This part joins the magnets of a servo motor to its shaft and closes their magnetic circuit.

- Shaft: a plain ground seat 45.07 mm in diameter and 80 mm long, with a 50 mm collar at one end; the part comes on from the other.
- Magnets: twelve arcs with an inner radius of 48 mm, glued on in two rows of six over a length of 70 mm. Each pole carries 2.1 mWb, steady as seen from the rotor.
- An aluminium ring closes each end of the magnets: 60 mm bore, 105 outside, 5 thick. Three M4 x 12 screws hold it, on a 78 mm circle. The rings are drilled for balancing, so they must sit centred.
- Torque: 68 N m, reversing, at up to 2,000 rpm.
- 2,000 a year.

The field stands still in the rotor, so the core can be solid steel instead of sheets. I turn it from heavy tube, with the bore and the 96 mm magnet seat in one chucking so that the magnets run true, and then grind the bore.

It needs no key. A 45.00 mm bore, shrunk on the 45.07 seat, presses with about 125 MPa. At a friction of 0.12 that grips for more than 3,000 N m, far above 68. The price is stress: about 280 MPa at the bore. S235 would yield there, so I use C45.

Each end has a step 5 mm long and 59.92 mm across, which centres the ring's 60 mm bore. That makes the core 80 mm long, the full shaft seat. The screws reach 7 mm into the core, and the M4 threads are 9 mm deep.

The model, in CadQuery:

```python
"""Rotor core."""

import math
import cadquery as cq

LAMINATION_T, LAMINATIONS = 0.5, 140  # the sheets of the stator round this core: the magnet seat is as long as their stack
CORE_L = LAMINATION_T * LAMINATIONS
SLIDE_FIT = 0.04
LEAD_IN = 0.5
PITCH = {3: 0.5, 4: 0.7, 5: 0.8, 6: 1, 8: 1.25}
CORE_D = 96
CORE_BORE = 45
CORE_STEP_D = 60
END_RING_T = 5
END_RING_PCD = 78
END_RING_TAP_DEPTH = 9


def tan(degrees):
    return math.tan(math.radians(degrees))


def drill_depth(size, tap_depth):
    return tap_depth + 3 * PITCH[size]


def tapped_hole(size, tap_depth):
    """A blind tapped hole, from z = 0 downward."""
    core, depth = size - PITCH[size], drill_depth(size, tap_depth)
    return (
        cq.Workplane("XZ")
        .polyline([(0, 0), (size / 2, 0), (size / 2, -tap_depth), (core / 2, -tap_depth), (core / 2, -depth), (0, -depth - core / 2 * tan(20))])
        .close()
        .revolve(360, (0, 0), (0, 1))
    )


ROTOR_L = CORE_L + 2 * END_RING_T
CORE_STEP_SEAT_D = CORE_STEP_D - 2 * SLIDE_FIT

screw_hole = tapped_hole(4, END_RING_TAP_DEPTH)
core = (
    cq.Workplane("XY")
    .circle(CORE_STEP_SEAT_D / 2)
    .extrude(ROTOR_L)
    .union(cq.Workplane("XY", origin=(0, 0, END_RING_T)).circle(CORE_D / 2).extrude(CORE_L))
    .cut(cq.Workplane("XY").circle(CORE_BORE / 2).extrude(ROTOR_L))
)
core = core.faces("<Z or >Z").edges(cq.selectors.RadiusNthSelector(0)).chamfer(1)
core = core.faces("<Z or >Z").edges(cq.selectors.RadiusNthSelector(-1)).chamfer(LEAD_IN)

for z, outward in ((END_RING_T, -1), (END_RING_T + CORE_L, 1)):
    screw_holes = (
        cq.Workplane(cq.Plane((0, 0, z), (1, 0, 0), (0, 0, outward)))
        .polarArray(END_RING_PCD / 2, 0, 360, 3)
        .eachpoint(lambda loc: screw_hole.val().moved(loc), useLocalCoordinates=True)
    )
    core = core.cut(screw_holes)

result = core
```
